Behind a robot's base, a steel connector plate closes a window of 250 × 104 mm with 14 mm corners, and the joint has to reach IP54 against dust, splashes and some grease. The plate must end up metal to metal on the base, so that its screws stay tight. Around the window the base has a rebate, 282 × 136 mm outside with 6 mm corners and 1.2 mm deep. From the window's centre, eight M6 screws pass at 135 and 45 mm to either side, 62 mm above and below. Design the seal; 300 a year.

The plate must seat on metal, so the rebate decides how hard the seal is pressed. The seal is soft closed-cell NBR, 2 mm thick, which the 1.2 mm rebate squeezes by 0.8 mm, or 40%. NBR stands the grease.

On solid rubber, even of 1.5 mm and squeezed by only 0.3 mm, or 20%, the plate does not get down to the metal. Such rubber keeps its volume, and this strip is 15.75 mm wide, nearly fills the rebate and can give way only toward the window. Gripped between two faces, with a shape factor of 15.75 / (2 × 1.5) = 5.25 and a modulus of 4 MPa, it needs at least 4/3 × 4 × (1 + 0.6 × 5.25²) × 0.2 = 19 MPa. Over 12 000 mm² that is about 220 kN, and eight M6 screws of grade 12.9 give about 140 kN, at 17.5 kN each. The closed-cell sheet gives way into its own cells instead. A soft grade presses back with no more than 0.2 MPa at 40%, which is 2.4 kN over the same area, so the screws bring the plate down to the metal.

A knife plotter cuts it from sheet, which needs no die at 300 a year. A laser won't do, since cellular NBR is often blended with PVC and then gives off hydrogen chloride. The outline is 281.5 × 135.5 mm, half a millimetre under the rebate, so it drops in without buckling. The inner edge follows the window.

The screws pass through the rubber in 6.6 mm holes, which also hold it in place during assembly. The strip outside the holes is narrow: 67.75 − 62 − 3.3 = 2.45 mm, and slightly less at the corners. Inside them, toward the window, 6.7 mm remain, and that is the strip that keeps water out of the base.

The part in build123d (millimetres):

```python
"""Plate gasket."""

from collections import namedtuple
from build123d import *

CLEARANCE = {3: 3.4, 4: 4.5, 5: 5.5, 6: 6.6, 8: 9, 10: 11, 12: 13.5, 16: 17.5, 20: 22}
GASKET, GASKET_SEAT = 2, 1.2            # soft closed-cell rubber lies in a rebate, which squeezes it by 40%, so that its cover is screwed metal to metal
WAYS = {"+X": (1, 0, 0), "-X": (-1, 0, 0), "+Y": (0, 1, 0), "-Y": (0, -1, 0), "+Z": (0, 0, 1), "-Z": (0, 0, -1)}
Rebate = namedtuple("Rebate", "plane length width radius depth wide")                # a gasket's seat; "wide" is not used here, and the seat is 16 wide round the window
Bolts = namedtuple("Bolts", "plane points m length grip")                           # the plane is under the heads


def facing(way, x=0, y=0, z=0):
    return Plane((x, y, z), x_dir=(0, 1, 0) if way[1] == "X" else (1, 0, 0), z_dir=WAYS[way])


def corners(length, width):
    return [(x * length / 2, y * width / 2) for x, y in ((1, 1), (-1, 1), (-1, -1), (1, -1))]


FOOT = 550
WINDOW = (250, 104)
WINDOW_Z = 84
CONNECTOR_FACE = facing("-X", -FOOT / 2, 0, WINDOW_Z)
PLATE_SIZE, PLATE_THICK = (290, 144), 6
PLATE_REBATE = Rebate(CONNECTOR_FACE, PLATE_SIZE[0] - 8, PLATE_SIZE[1] - 8, 6, GASKET_SEAT, 21)
PLATE_BOLTS = Bolts(CONNECTOR_FACE.offset(PLATE_THICK), corners(270, 124) + corners(90, 124), 6, 16, PLATE_THICK)
GASKET_PLAY = 0.5

with BuildPart() as gasket:
    with BuildSketch():
        RectangleRounded(PLATE_REBATE.length - GASKET_PLAY, PLATE_REBATE.width - GASKET_PLAY, PLATE_REBATE.radius)
        RectangleRounded(*WINDOW, 14, mode=Mode.SUBTRACT)
        with Locations(*PLATE_BOLTS.points):
            Circle(CLEARANCE[6] / 2, mode=Mode.SUBTRACT)
    extrude(amount=GASKET)

result = gasket.part
```
